Each side of a 5 kg pool boat needs a fender that slides along tiles and vinyl liners at up to 0.25 m/s, in sun and chlorinated water. It lies in a groove 7 mm high and 0.9 mm deep, from 188 mm aft to 222 mm forward of midlength. The hull's side there is a fair curve, 211 mm from the boat's midplane at 200 aft, 229 at midlength and 235 at 200 forward. Seven slots, 8.2 mm long and 3.2 mm high, pass through the 2.5 mm skin at -170, -110, -45, 15, 80, 135 and 205 forward, with 7.5 mm from the hull's face to the foam behind. The boats take 120,000 a year, for port and starboard.

EPDM bears sun and chlorine and gives way against a liner. It is pressed in a mould to the hull's curve, so it has no wish to spring out of the groove.

Section and tabs are symmetrical about the middle plane. Turned over, the strip fits the other side, so one design of mould serves both sides and can part along that plane.

The strip is 6.8 mm high in the 7 mm groove. Its outer face has ribs every 4 mm that stand 2.5 mm proud of the hull, with valleys at 1.8 mm.

Seven barbed tabs hold it without glue. Each neck is 8 x 3 mm, and its barb is 9.4 mm wide, so it laps the slot by 0.6 mm at each end. The barb's shoulder lies 3 mm in, just behind the 2.5 mm skin, and its tip ends at 6 mm, clear of the foam.

The part in CadQuery (millimetres):

```python
"""Rub strip. A ribbed fender with barbed tabs; turned over, it fits the other side."""

import cadquery as cq

STATION = 200
BEAM = (211, 229, 235)
STRIP_Y = (-188, 222)
STRIP_H = 6.8
STRIP_PITCH = 4
STRIP_TABS = (-170, -110, -45, 15, 80, 135, 205)


def fair(line, y):
    aft, middle, fore = line
    t = y / STATION
    return middle + (fore - aft) / 2 * t + ((fore + aft) / 2 - middle) * t * t


def plan_band(line, offset, ends, to_x, z0, z1):
    """What lies between a line of the hull, seen from above, and a plane x."""
    curve = [(fair(line, y) + offset, y) for y in (ends[0], sum(ends) / 2, ends[1])]
    return (
        cq.Workplane("XY", origin=(0, 0, z0))
        .moveTo(*curve[0])
        .threePointArc(curve[1], curve[2])
        .lineTo(to_x, ends[1])
        .lineTo(to_x, ends[0])
        .close()
        .extrude(z1 - z0)
    )


count = int((STRIP_Y[1] - STRIP_Y[0]) / STRIP_PITCH)
ribs = [(STRIP_Y[0] + (k + f) * STRIP_PITCH + 1, out) for k in range(count) for f, out in ((0, 1.8), (0.2, 2.5), (0.55, 2.5), (0.75, 1.8))]
face = [(fair(BEAM, y) + out, y) for y, out in [(STRIP_Y[0] - 1, 1.6), *ribs, (STRIP_Y[1] + 1, 1.6)]]
ribbed = (
    cq.Workplane("XY", origin=(0, 0, -5))
    .polyline([*face, (190, face[-1][1]), (190, face[0][1])])
    .close()
    .extrude(10)
)

strip = (
    cq.Workplane("YZ", origin=(200, sum(STRIP_Y) / 2, 0))
    .rect(STRIP_Y[1] - STRIP_Y[0], STRIP_H)
    .extrude(45)
    .edges("|X")
    .fillet(2.2)
    .intersect(ribbed)
    .intersect(plan_band(BEAM, -0.85, (STRIP_Y[0] - 2, STRIP_Y[1] + 2), 250, -5, 5))
)

barb = [(0, -4), (-3, -4), (-3, -4.7), (-6, -3), (-6, 3), (-3, 4.7), (-3, 4), (0, 4)]
for y in STRIP_TABS:
    tab = (
        cq.Workplane("XY", origin=(0, 0, -1.5))
        .polyline([(fair(BEAM, y + v) + u, y + v) for u, v in barb])
        .close()
        .extrude(3)
    )
    strip = strip.union(tab)

result = strip
```
